Inside a 90 mm honed cylinder at 300 bar, this part separates the two oil chambers and drives a rod, 150 a year. Between the cylinder's base and its gland there is room for 60 mm of length beyond the stroke. At full opening its rear face lands on the base.

The rod comes in from the front. From its shoulder backwards it has a 39.93 mm pilot for 16 mm, with an O-ring in it, then an M36 x 2 thread for 40 mm. The shoulder's face is 48 mm across and takes 153 kN on the closing stroke. The rod pulls with 132 kN on the opening one. The part must not unscrew itself in years of knocks, must keep metal off the honed bore, and comes apart for new seals.

Against the rod's shoulder the contact ring is narrow, from 41.6 to 48 mm, so 153 kN presses with 340 MPa. That settles 42CrMo4, since S355 would be at its yield. Everything that must run true, the fits, grooves and thread, is turned in one chucking.

At 56 mm long it leaves 4 mm of the room free. The body is 89.4 mm across, 0.3 mm clear of the bore all round, and two guide strips, 12 mm wide, carry it. They sit near the ends, 34 mm apart, to resist tilting, with the pressure seal between them in a groove 10 mm wide.

The pilot bore has a 0.8 mm chamfer at its mouth to lead in the O-ring. An M8 set screw locks the thread. Its hole opens under the rear guide strip, so the screw is covered once the strip is on. Two 8 mm holes in the rear face take a pin spanner.

The part in CadQuery (millimetres):

```python
"""Piston."""

import cadquery as cq

BORE = 90
PISTON_L = 56
PISTON_D = 89.4
PISTON_PILOT = 40
PISTON_PILOT_L = 16
PILOT_LEAD = 0.8
PISTON_THREAD = 36
GUIDE_T = 1.5
GUIDE_W = 12
GUIDE_PLAY = 0.2
PISTON_GUIDES = (5, 39)
PISTON_SEAL = (23, 10, 80)
SET_SCREW = 8
SPANNER_D, SPANNER_DEPTH, SPANNER_PCD = 8, 8, {"piston": 64, "gland": 86}


def section(profile):
    """The half section of a round piece from corners (diameter, z)."""
    return cq.Workplane("XZ").polyline([(d / 2, z) for d, z in profile]).close()


def groove(start, width, root, face):
    """The ring of a groove between two diameters."""
    return cq.Workplane("XY", origin=(0, 0, start)).circle(face / 2).circle(root / 2).extrude(width)


ROD_THREAD_L = PISTON_L - PISTON_PILOT_L
PISTON_GROOVES = [PISTON_SEAL, *[(z, GUIDE_W + GUIDE_PLAY, BORE - 2 * GUIDE_T) for z in PISTON_GUIDES]]
SET_SCREW_Z = PISTON_GUIDES[0] + GUIDE_W / 2

part = cq.Workplane("XY").circle(PISTON_D / 2).extrude(PISTON_L).edges("%CIRCLE").chamfer(1)

bore = section([(0, 0), (PISTON_THREAD, 0), (PISTON_THREAD, ROD_THREAD_L - 1), (PISTON_PILOT, ROD_THREAD_L - 1), (PISTON_PILOT, PISTON_L - 3),
                (PISTON_PILOT + 2 * PILOT_LEAD, PISTON_L), (0, PISTON_L)]).revolve(360, (0, 0, 0), (0, 1, 0))
part = part.cut(bore)

for cut in PISTON_GROOVES:
    part = part.cut(groove(*cut, BORE))

set_screw = cq.Workplane("YZ", origin=(0, 0, SET_SCREW_Z)).circle(SET_SCREW / 2).extrude(BORE)
spanner_holes = (
    cq.Workplane("XY")
    .rarray(1, SPANNER_PCD["piston"], 1, 2)
    .circle(SPANNER_D / 2)
    .extrude(SPANNER_DEPTH)
)

result = part.cut(set_screw).cut(spanner_holes)
```
